A reducer's output has to be tied to a fixed cheek, over the top of the reducer's own housing. Datum: joint axis and the cheek's outer face, distances outward.

The cheek has a 118 bore and twelve M4 threads on a 127 circle, 23° apart, starting 54° below the front and running up and over to the rear. The reducer's output face is 84 across and lies 20.5 out, with twelve M4 threads on a 70 circle. The housing turns inside: 110 across up to 3.5 out, with screw heads on it up to 7.5, then 92 up to just below the output.

A stop block and its buffer go in past the cap. They need everything beyond radius 58 free, from 150° to 64° below the front. The buffer's end, toward 64°, is round and 11 across, so the room's inner corner may be rounded there. Peak torque is 204 N m, either way. The place is dry, under a cover, and output and cheek must share one axis. We build 500 a year.

The part is a round hat, so I turn it, from a sawn slug of C45. Pilot and output seat are cut in one chucking, which keeps the two on one axis.

The pilot is 117.9 across and goes 6 mm into the cheek. A 136 flange, 5 thick, takes the outer screws. Inside, the bore is 112 and then 94, which leaves 1 mm round the turning housing. The output sits 2 mm deep in an 84 seat, under an 8 mm end wall.

Torque passes by friction under the inner screws. At 2.8 N m, as for M4 in aluminium, twelve M4 at about 3.5 kN each, with friction of 0.15 on a 35 mm radius, hold some 220 N m against 204. That is too close: a torque wrench can leave a quarter less, 165 N m, and the joint slips. Here steel is screwed to steel, so these twelve are class 12.9 and are tightened to 4 N m. That gives about 5 kN each and 315 N m, or 236 with a quarter less. The faces must be free of oil, or the friction falls.

A notch from radius 57.5 outward lets the stop block through. It leaves only 1.5 mm of the wall there, one more reason for steel.

CAD program (FreeCAD, mm):

```python
"""J2 output cap."""

import math

import FreeCAD as App
import Part
from FreeCAD import Vector

J2_BUFFER_R = 63.5
J2_BUFFER_WIDTH = 11
BLOCK_PLAY = 0.5
BLOCK_ANGLE = -112
BLOCK_HALF = 38
J2_BUFFER_TIP = 42
LEAD_IN = 0.5
WIDE_PLAY = 0.1
CLEAR = 4.5
COUNTERBORE = 8
J2_OD, J2_BODY, J2_REACH = 110, 92, 34
J2_OUT_D, J2_OUT_PCD, J2_OUT_COUNT = 84, 70, 12
OUTPUT_PILOT = 2
CAP_SEAT, CAP_PILOT, CAP_PCD, CAP_OD, CAP_FLANGE, CAP_NOSE, CAP_END = 57, 118, 127, 136, 5, 104, 8
CAP_COUNT, CAP_FIRST, CAP_STEP = 12, -54, 23  # its screws leave room for the stop block
J2_SEAT = 43.5
UP = Vector(0, 0, 1)


def polar(pcd, angles, z=0):
    return [Vector(pcd / 2 * math.cos(math.radians(a)), pcd / 2 * math.sin(math.radians(a)), z) for a in angles]


def drill(spots, d, depth):
    """Cylinders that go down from the spots."""
    return [Part.makeCylinder(d / 2, depth, spot, -UP) for spot in spots]


def sector(radii, start, end, z):
    """A piece of a ring."""
    angles = (start, (start + end) / 2, end)
    inner, outer = [polar(2 * radius, angles, z) for radius in radii]
    return Part.Face(Part.Wire([
        Part.Arc(*inner).toShape(),
        Part.LineSegment(inner[2], outer[2]).toShape(),
        Part.Arc(*reversed(outer)).toShape(),
        Part.LineSegment(outer[0], inner[0]).toShape(),
    ]))


def lead_in(profile, size=LEAD_IN):
    """A half section (r, z), drawn anticlockwise, with its square outer corners chamfered."""
    points = [Vector(r, 0, z) for r, z in profile]
    out = []
    for a, b, c in zip(points[-1:] + points, points, points[1:] + points[:1]):
        before, after = b - a, c - b
        shortest = min(before.Length, after.Length)
        before.normalize()
        after.normalize()
        if b.x and before.x * after.z - before.z * after.x > 0.99 and shortest > 2.4 * size:
            out += [b - before * size, b + after * size]
        else:
            out.append(b)
    return out


def turned(points):
    return Part.Face(Part.makePolygon(points + points[:1])).revolve(Vector(0, 0, 0), UP, 360)


WINDOW_INNER = J2_BUFFER_R - J2_BUFFER_WIDTH / 2 - BLOCK_PLAY
WINDOW_END = J2_BUFFER_TIP + 6
CAP_DEPTH = J2_SEAT + J2_REACH - CAP_SEAT
CAP_PROFILE = lead_in([
    (J2_OD / 2 + 1, -6),
    ((CAP_PILOT - WIDE_PLAY) / 2, -6),
    ((CAP_PILOT - WIDE_PLAY) / 2, 0),
    (CAP_OD / 2, 0),
    (CAP_OD / 2, CAP_FLANGE),
    (CAP_PILOT / 2, CAP_FLANGE),
    (CAP_PILOT / 2, 14),
    (CAP_NOSE / 2, CAP_DEPTH),
    (CAP_NOSE / 2, CAP_DEPTH + CAP_END),
    (0, CAP_DEPTH + CAP_END),
    (0, CAP_DEPTH + 2),
    (25, CAP_DEPTH + 2),
    (25, CAP_DEPTH),
    (J2_OUT_D / 2, CAP_DEPTH),
    (J2_OUT_D / 2, CAP_DEPTH - OUTPUT_PILOT),
    (J2_BODY / 2 + 1, CAP_DEPTH - OUTPUT_PILOT),
    (J2_BODY / 2 + 1, 9),
    (J2_OD / 2 + 1, 9),
])
CAP_SCREWS = polar(CAP_PCD, [CAP_FIRST + k * CAP_STEP for k in range(CAP_COUNT)], CAP_FLANGE)
OUT_SCREWS = polar(J2_OUT_PCD, [360 * k / J2_OUT_COUNT for k in range(J2_OUT_COUNT)], CAP_DEPTH + CAP_END)

cap = turned(CAP_PROFILE)
cap = cap.cut(drill(CAP_SCREWS, CLEAR, CAP_FLANGE) + drill(OUT_SCREWS, CLEAR, CAP_END))
cap = cap.cut(drill(OUT_SCREWS, COUNTERBORE, 3))

# lets the stop block and its buffer through
notch = sector((WINDOW_INNER, CAP_OD / 2 + 6), BLOCK_ANGLE - BLOCK_HALF - 4, BLOCK_ANGLE + WINDOW_END + 1, -CAP_DEPTH)
notch = notch.extrude(UP * (2 * CAP_DEPTH))
notch = notch.makeFillet(4.5, [e for e in notch.Edges if e.BoundBox.ZLength > CAP_DEPTH])
cap = cap.cut(notch)

result = cap.removeSplitter()
Part.show(result)
```
